- What it does: closes the motor compartment at the root of a robot's cast aluminium forearm. Behind it lie the motor's two sockets, 26 mm below the surface, with small plugs in them.
- Opening: 86 mm along the arm, 69 mm high, corners of 8 mm radius.
- The machined face round it reaches 15 mm beyond the opening at the rear, 8 mm at the front, 7 mm below and more than 20 mm above.
- The forearm rolls ±180° and swings at up to 200°/s, so weight counts a little and nothing may rattle.
- Spatter and dust outside; removed to unplug or change the motor.
- 300 a year.

The sockets lie 26 mm down, which leaves room for their plugs, so the cover can be a flat plate. I take 2 mm 5052 aluminium sheet: it weighs about 107 × 93 × 2 mm × 2.7 g/cm³ ≈ 54 g and needs no tooling beyond a laser program.

The face is uneven round the opening, and the outline follows it: 14 mm of overlap at the rear, 7 mm at the front and below, and 17 mm above. The edge stays just inside the casting, so it cannot catch on a fixture.

Four M4 screws sit near the corners, 94 mm apart along the arm and 78 mm across, save that the lower front one stands 1.5 mm further out each way. With two, the long edges would lift off the sealant and could buzz as the arm moves. The holes are 4.5 mm and the corners have a 6 mm radius. Tumbling takes off the cutting burr before painting.

In a plain rectangle of holes, the lower front one would be too close to the opening. It would stand where the opening's two sides would meet, and only the 8 mm corner would keep its centre 8 × (√2 − 1) = 3.3 mm from the edge. That would leave 1.3 mm of wall beside the M4 thread and 1.1 mm of sealing face beside the hole in the cover, along an edge that is left as cast. So this one hole stands 1.5 mm further forward and 1.5 mm lower, with its centre 9.5 × √2 − 8 = 5.4 mm from the edge; the wall is 3.4 mm and the sealing face 3.2 mm, and 3 mm of sheet is left outside the hole. The forearm's designer is asked to move the M4 thread under it by the same 1.5 mm forward and 1.5 mm down. This must be done before the parts are made: with the thread left at the corner of the rectangle, the hole would be 1.5 × √2 = 2.1 mm off it, and the screw would not go in.

The part in FreeCAD (millimetres):

```python
"""Root cover, drawn where it sits on the forearm: X forward along the arm, Y out of the machined face, Z up, origin on the roll axis.

The face is at y = 46; the opening in it runs from x = 265 to 351 and from z = -114 to -45."""

import FreeCAD as App
import Part
from FreeCAD import Vector

CLEARANCE = {3: 3.4, 4: 4.5, 5: 5.5, 6: 6.6, 8: 9, 10: 11, 12: 13.5, 16: 18}
ROOT_BACK = 250
ROOT_FRONT = 360
ROOT_LOW = -124
ROOT_SIDE = 46
ROOT_COVER_T = 2
# The lower front screw stands 1.5 further out each way, clear of the opening's corner; the forearm's thread goes with it
ROOT_COVER_SCREWS = [(257, -114), (257, -36), (352.5, -115.5), (351, -36)]

x0, x1 = ROOT_BACK + 1, ROOT_FRONT - 2
z0, z1 = ROOT_LOW + 3, -28

cover = Part.makeBox(x1 - x0, ROOT_COVER_T, z1 - z0, Vector(x0, ROOT_SIDE, z0))
cover = cover.makeFillet(6, [e for e in cover.Edges if e.BoundBox.YLength > ROOT_COVER_T / 2])

holes = [
    Part.makeCylinder(CLEARANCE[4] / 2, ROOT_COVER_T + 2, Vector(x, ROOT_SIDE - 1, z), Vector(0, 1, 0))
    for x, z in ROOT_COVER_SCREWS
]
cover = cover.cut(holes)

result = cover
Part.show(result)
```
